**Job:** slides up and down inside a column and carries a laboratory drive head.

Datum: on the bench, under the middle of the column's front face, y back, z up, in mm, carriage latched at one height.

- Rods 16 mm at (±27, 24), with ball bushings 24 across and 30 long.
- Head axle: 16 mm spigot along y at z = 296, with a 6 mm cross pin. 60 N of glass hangs at y = -123.
- Lever: 8 thick, eye 28 high about z = 154, on an upright 5 mm pin at y = 14. Swings 10 degrees each way and stops there; its tail reaches y = 52.
- Two plungers centre the tail from the sides at z = 154, with springs 8 across behind M10 set screws.
- Strut plate on top: two M5 screws at (±12, 41), 90 N upward.
- Free space: y 6 to 53 (only to 51.5 from x = 13.5 to 32.5, where the gas spring hangs), x ±45, less screw ports that fill the front corners beyond x = ±36.5 up to y = 13.5, their inner corners rounded to 4 radius.
- 3,000 a year, indoors.

Everything here hangs on two parallel bores, so one extruded 6063-T6 section carries them from end to end. It is 84 x 42, sawn to 183. Bores extruded at 23 are reamed to 24 for the bushings.

With bushings at both ends, their centres are 153 apart. The glass acts 147 in front of the rods, so it adds 60 x 147 / 153 = 58 N fore and aft to each pair.

The front corners have a 17 mm radius and clear the column's screw ports by 0.9. The lever's window is 20.8 wide: at 10 degrees the tail meets its side, so the window is also the stop.

The plunger bores lie at y = 43, midway between the bushing bores and the rear face. That leaves 2 mm between the M10 threads and the rear face, and 2.75 mm between plunger and bushing bores. Axle, pivot and cross-pin holes are drilled or reamed, and the carriage is anodised.

CAD program (CadQuery, mm):

```python
"""Carriage."""

import cadquery as cq

UP = (0, 0, 1)
DOWN = (0, 0, -1)
AFT = (0, 1, 0)
SIDES = (-1, 1)
PITCH = {3: 0.5, 4: 0.7, 5: 0.8, 6: 1, 8: 1.25, 10: 1.5}
PIN_PRESS = 0.02
RODS = [(-27, 24), (27, 24)]
BUSH_D = 24
CARRIAGE_W, CARRIAGE_Y, CARRIAGE_Z = 84, (8, 50), (132, 315)
LUG_SCREWS = [(-12, 41), (12, 41)]
PIVOT_Y = 14
KNUCKLE_Z = (140, 168)
LATCH_Z = 154
TAIL_Y = 52
WINDOW_W, WINDOW_R, WINDOW_PLAY = 20.8, 6, 0.2
PLUNGER_Y = 43
PLUNGER_NOSE = 5
PLUNGER_SEAT = 12.5
AXLE_Z = 296
SPIGOT_D = 16
CROSS_PIN_Y = 24


def spin(corners):
    """Revolves (r, z) corners about Z."""
    return cq.Workplane("XZ").polyline(list(corners)).close().revolve(360, (0, 0), (0, 1))


def drilled(at, along, d, depth):
    return {"at": at, "along": along, "d": d, "depth": depth}


def tapped(at, along, m, depth):
    return drilled(at, along, round(m - PITCH[m] + 0.01, 1), depth + 3 * PITCH[m]) | {"tap": m, "tap_depth": depth}


def reamed(at, along, d, depth):
    return drilled(at, along, round(d) - (0.5 if d > 13 else 0.2), depth) | {"ream": d}


def drill(body, holes):
    for h in holes:
        r, wide = h["d"] / 2, h.get("tap", h.get("ream", h["d"])) / 2
        deep = h.get("tap_depth", h["depth"])
        corners = [(0, 0), (wide, 0), (wide, deep), (r, deep), (r, h["depth"]), (0, h["depth"] + 0.6 * r)]
        tool = spin(dict.fromkeys(corners)).val()
        body = body.cut(tool.moved(toward(h["at"], h["along"])))
    return body


def toward(at, direction):
    return cq.Plane(origin=at, normal=direction).location


CARRIAGE_H = CARRIAGE_Z[1] - CARRIAGE_Z[0]
PLUNGER_MOUTHS = [((s * CARRIAGE_W / 2, PLUNGER_Y, LATCH_Z), (-s, 0, 0)) for s in SIDES]
CARRIAGE_HOLES = [
    *[reamed((*p, CARRIAGE_Z[1]), DOWN, BUSH_D, CARRIAGE_H + 2) for p in RODS],
    reamed((0, CARRIAGE_Y[0], AXLE_Z), AFT, SPIGOT_D, 44), drilled((0, CROSS_PIN_Y, CARRIAGE_Z[1]), DOWN, 6, 37),
    reamed((0, PIVOT_Y, CARRIAGE_Z[0]), UP, 5 - PIN_PRESS, 47), *[tapped((*p, CARRIAGE_Z[1]), DOWN, 5, 11) for p in LUG_SCREWS],
    *[tapped(*mouth, 10, 9) | {"depth": CARRIAGE_W / 2 - PLUNGER_SEAT} for mouth in PLUNGER_MOUTHS],
    *[drilled(*mouth, PLUNGER_NOSE + 0.2, 33) for mouth in PLUNGER_MOUTHS]]
WINDOW_H = KNUCKLE_Z[1] - KNUCKLE_Z[0] + 2 * WINDOW_PLAY

window = (
    cq.Workplane("XY", origin=(0, 0, LATCH_Z))
    .box(WINDOW_W, TAIL_Y, WINDOW_H, centered=(True, False, True))
    .edges("|Y").fillet(WINDOW_R)
)

carriage = (
    cq.Workplane("XY", origin=(0, CARRIAGE_Y[0], CARRIAGE_Z[0]))
    .box(CARRIAGE_W, CARRIAGE_Y[1] - CARRIAGE_Y[0], CARRIAGE_H, centered=(True, False, False))
    .edges("|Z and <Y").fillet(17)
    .edges("|Z and >Y").fillet(1.5)
    .cut(window)
)

result = drill(carriage, CARRIAGE_HOLES)
```
